Background: this tube joins a tonearm's pivot to its headshell connector. Datum: the pivot; the rear part points straight back.

- Pivot block: 9.1 mm bore. A vertical 3 mm pin enters from above on the pivot axis; the wires leave through a 3 mm hole below.
- Rear end 12.6 mm behind the pivot, taking a 7.1 mm spigot, 10.1 mm long.
- Front end 179.3 mm ahead and 2.1 mm toward the platter, level, pointing 29° toward the platter. It takes a 7.1 mm spigot, 10 mm long, with a key on top 0.95 mm wide and 2 mm long.
- A lift bar bears underneath, 22 to 30 mm ahead of the pivot.
- Parked, the tube is held 30 mm behind its front end; a hand may then pull 10 N sideways, 60.5 mm beyond that end.
- Keep it light. 3,000 a year.

A single 29° bend ending only 2.1 mm aside would leave 2.1/sin 29° = 4 mm of straight tube at the front, too little for the connector. So the tube bends twice: 18° away from the platter at 100 mm radius, then 47° back at 60 mm. The tighter radius is still over six diameters, which keeps the section round.

The straights are 48.6, 40 and 30.5 mm. The first covers pivot and lift bar, the last the connector and the parking place.

The tube is 6063-T6 aluminium, 9 mm with a 1 mm wall, and weighs about 13 g; steel would weigh nearly three times that. At the parking place, 10 N × 90.5 mm over 45 mm³ gives 20 MPa.

Both ends are reamed to 7.2 mm, 11 mm deep, and chamfered. A 1 mm notch on top of the front end takes the key. One 3 mm drilling through both walls at the pivot serves pin and wires.

The part in CadQuery (millimetres):

```python
"""Arm tube."""

from math import cos, radians, sin
import cadquery as cq

WIRE_HOLE = 3
TUBE_D = 9
TUBE_WALL = 1
TUBE_BACK = 12.6
TUBE_RUNS, TUBE_BENDS = (36, 40, 30.5), [(18, 100), (-47, 60)]  # straights; angle and radius
OFFSET = -sum(angle for angle, r in TUBE_BENDS)
TUBE_REAM, TUBE_REAM_DEEP, TUBE_MOUTH = 7.2, 11, 7.8
KEY_W = 1
KEY_L = 3


def tube_path():
    path = cq.Workplane("XY").moveTo(0, TUBE_BACK).lineTo(0, -TUBE_RUNS[0])
    heading = -90
    for (angle, radius), run in zip(TUBE_BENDS, TUBE_RUNS[1:]):
        chord = 2 * radius * sin(radians(abs(angle) / 2))
        middle = radians(heading + angle / 2)
        heading += angle
        path = path.tangentArcPoint((chord * cos(middle), chord * sin(middle))).polarLine(run, heading)
    return path


path = tube_path()

# a plane at each end, its y axis running into the tube
TUBE_ENDS = [
    cq.Plane(origin=(0, TUBE_BACK, 0), xDir=(1, 0, 0), normal=(0, 0, -1)),
    cq.Plane(
        origin=path.val().endPoint().toTuple(),
        xDir=(cos(radians(OFFSET)), -sin(radians(OFFSET)), 0),
        normal=(0, 0, 1),
    ),
]


def ream(end):
    """The reamed bore of a tube end, with its 45 degree mouth."""
    return (
        cq.Workplane(end)
        .polyline([
            (0, 0),
            (TUBE_MOUTH / 2, 0),
            (TUBE_REAM / 2, (TUBE_MOUTH - TUBE_REAM) / 2),
            (TUBE_REAM / 2, TUBE_REAM_DEEP),
            (0, TUBE_REAM_DEEP),
        ])
        .close()
        .revolve(360, (0, 0), (0, 1))
    )


tube = (
    cq.Workplane("XZ", origin=(0, TUBE_BACK, 0))
    .circle(TUBE_D / 2)
    .circle(TUBE_D / 2 - TUBE_WALL)
    .sweep(path)
)
tube = tube.cut(cq.Workplane("XY").circle(WIRE_HOLE / 2).extrude(TUBE_D, both=True))
for end in TUBE_ENDS:
    tube = tube.cut(ream(end))

# key slot, through one wall only
tube = tube.cut(cq.Workplane(TUBE_ENDS[1]).slot2D(2 * KEY_L, KEY_W, 90).extrude(TUBE_D))

result = tube
```
